Two arms carry a sweeper's roller brush and swing together with a cross shaft. Design the piece that fixes an arm to the shaft's end.

- Shaft end: 17.98 mm across and 21.5 mm long, behind a shoulder of 19.95 mm, whose edge has a 0.5 mm chamfer. It holds a parallel key 6 x 6 x 18 to DIN 6885.
- An M8 screw with a 28 mm washer in the shaft's end must draw the piece against the shoulder.
- Arm: 6 mm steel plate with a 36 mm hole. Its inner face lies 7.5 mm outside the shoulder, and it must stand square to the shaft.
- Torque: 50 Nm, which is half of what the lifting actuator applies at its rated force; a third more if the lift jams.
- The arm must come off the shaft when the brush is changed, but never off this piece.
- 400 a year; wet grit.

The piece stays on the arm for good and leaves the shaft often, so it is welded to the one and keyed to the other. That calls for a weldable steel: S235, turned from 42 mm bar, with a broached keyway, and powder coated with the arm.

A 42 mm collar, 7.5 mm long, sets the arm's distance from the shoulder and holds it square while it is welded. A 35.8 mm spigot passes through the 36 mm hole and stands 8.5 mm proud, which leaves room for a weld all round.

The whole piece is 22 mm long, half a millimetre more than the shaft's end. The washer therefore clamps the hub and not the shaft.

At the collar, the bore's chamfer is only 0.2 mm. The shoulder is flat only out to 18.95 mm, and a chamfer of 0.5 mm, as at the bore's other end, would start the collar's face at 19 mm, so the screw would wedge one edge into the other. Two things are asked of the shaft's designer: the shoulder's chamfer must shrink from 0.5 to 0.1 mm, and the corner at the shoulder's foot must be turned to a radius of 0.2 mm at most, or the collar would ride on it. That leaves a seat 0.67 mm wide, or 36 mm² beside the keyway. With the screw tightened to 10 Nm, about 6 kN, it bears some 170 MPa, which S235 stands. If the shoulder kept its 0.5 mm chamfer, the seat would shrink to 14.5 mm² and yield under some 410 MPa.

At a radius of 9 mm, 50 Nm puts 5.6 kN on the key. It bears on 2.5 × 12 mm of the hub, at 185 MPa. That is below the 215 MPa at which S235 bar this thick yields. If the lift jams it reaches 247 MPa, which can bed the keyway in a little.

The part in CadQuery (millimetres):

```python
"""Yoke hub. z points outward along the shaft, whose shoulder lies at z = 2."""

import cadquery as cq

KEYS = {15: (5, 3, 2.3), 18: (6, 3.5, 2.8), 20: (6, 3.5, 2.8)}  # DIN 6885 by shaft: key, depth in the shaft, depth in the hub
SHIM_T = 2  # from the origin to the collar's free face, which meets the shaft's shoulder
CHAMFER = 0.5
SEAT_CHAMFER = 0.2  # in the bore at the collar, whose face needs a flat seat on the shoulder
YOKE_HUB = dict(start=SHIM_T, outside=[(42, 9.5), (35.8, 24)], inside=[(18, 24)], mouth=SEAT_CHAMFER)


def turned(start, outside, inside, mouth):
    """A collar, a body and a bore revolved about z, with a chamfer on each corner that stands out."""
    (collar_d, collar_end), (body_d, end) = outside
    bore = inside[0][0] / 2
    collar, body = collar_d / 2, body_d / 2
    return (
        cq.Workplane("XZ")
        .polyline([
            (bore + mouth, start),
            (collar - CHAMFER, start),
            (collar, start + CHAMFER),
            (collar, collar_end - CHAMFER),
            (collar - CHAMFER, collar_end),
            (body, collar_end),
            (body, end - CHAMFER),
            (body - CHAMFER, end),
            (bore + CHAMFER, end),
            (bore, end - CHAMFER),
            (bore, start + mouth),
        ])
        .close()
        .revolve(360, (0, 0), (0, 1))
    )


def hub_keyway(shaft, z0, z1):
    key, _, depth = KEYS[shaft]
    return (
        cq.Workplane("XY", origin=(0, 0, z0))
        .box(shaft / 2 + depth, key, z1 - z0, centered=(False, True, False))
    )


result = turned(**YOKE_HUB).cut(hub_keyway(18, -1, 25))
```
